- Hangs the left lead screw of a small printer from the top of an upright.
- Datum: the screw's axis, level with the upright's top; x outward, y to the rear, z up, in mm.
- The upright's front face is at y = 20. Its one free M5 thread is at (-12, 30).
- A top bar's edge lies at y = 40.
- Bearing 22 x 7 on the axis, lower face at z = 0; its inner ring is 12.5 across and turns.
- A cover closes the bearing from below. It has an M3 thread at (-9, 14) for a screw from above, and a hole at (9, -12) for an M3 screw from below.
- A belt pulley, 28 in diameter, turns above z = 15.
- Load at the screw: 20 N down in use, 133 N up if the drive stalls.
- Indoor use; 20 left-hand pieces a year.

The stall load decides this part, because the screw hangs 30 mm ahead of the only bolt. The moment there is 133 x 30 = 4.0 N m. Across the bolt's counterbore the narrowest width is 16.7 mm. Taken through the full 10 mm thickness, that gives 4,000 / (16.7 x 10² / 6) = 14 MPa, which solid PETG bears for a short stall.

It is printed on its top face with five walls and full infill, so that the bending runs along the layers. At 10 mm it stays 5 mm below the pulley.

The bearing enters from below into a reamed seat 22 mm wide and 7 mm deep. The 3 mm shoulder above it takes the upward thrust, and its 18 mm opening clears the inner ring. An insert at (9, -12) and a counterbored hole at (-9, 14) hold the cover on opposite sides of the bearing. The upper edges are bevelled, except beside the top bar.

The model, in FreeCAD:

```python
"""Upper Z bracket left. It is drawn as its right-hand twin, with x outward, and then mirrored: in the result outward is -x."""

import FreeCAD as App
import Part
from FreeCAD import Vector

M3 = 3.4
M5 = 5.5
M3_HEAD, M5_HEAD = 6.2, 9.4                     # counterbores
INSERT_D, INSERT_DEEP = 4, 5.5                  # M3 heat-set insert
GRID = 20
FRAME_X = 85                                    # middle of the upright, from the printer's middle
BAR_T, BAR_SEAT = 10, 5
BEARING_D, BEARING_W = 22, 7                    # 608
SCREW_X = 97
SCREW_Y = -50
UPPER_OUTLINE = [(-22, 40), (-22, -1), (-5, -17), (13, -17), (25, -4), (25, 18), (0, 40)]
UPPER_BOLT = (FRAME_X - SCREW_X, -GRID - SCREW_Y)
UPPER_COVER_SCREW = (-9, 14)
UNDER_COVER_SCREW = (9, -12)                    # from below
ORIGIN = (0, 0)


def hole(point, d, span):
    """A vertical cylinder over a span of z."""
    x, y = point
    return Part.makeCylinder(d / 2, max(span) - min(span), Vector(x, y, min(span)))


def lofted(sections):
    """A ruled body through (outline, height) sections."""
    wires = [Part.makePolygon([Vector(x, y, z) for x, y in outline + outline[:1]]) for outline, z in sections]
    return Part.makeLoft(wires, True, True)


def lead_in(d, size=0.5):
    """The chamfer at the mouth of a bore that opens downward at the origin."""
    return Part.makeCone(d / 2 + size, d / 2 - size, 2 * size)


def make_upper_z_bracket_right():
    top = [(-19, 40), (-19, 0.3), (-3.8, -14), (11.7, -14), (22, -2.8), (22, 16.6), (-4, 40)]
    bracket = lofted([(UPPER_OUTLINE, 0), (UPPER_OUTLINE, BAR_T - 3), (top, BAR_T)])
    for tool in [
        hole(ORIGIN, BEARING_D, (0, BEARING_W)),                               # 608 seat, shut by the cover
        lead_in(BEARING_D),
        hole(UNDER_COVER_SCREW, INSERT_D, (0, INSERT_DEEP)),
        hole(ORIGIN, BEARING_D - 4, (0, BAR_T)),
        hole(UPPER_BOLT, M5, (0, BAR_T)),
        hole(UPPER_BOLT, M5_HEAD, (BAR_SEAT, BAR_T)),
        hole(UPPER_COVER_SCREW, M3, (0, BAR_T)),
        hole(UPPER_COVER_SCREW, M3_HEAD, (3, BAR_T)),
    ]:
        bracket = bracket.cut(tool)
    return bracket.removeSplitter()


piece = make_upper_z_bracket_right()

result = piece.mirror(Vector(0, 0, 0), Vector(1, 0, 0))
Part.show(result)
```
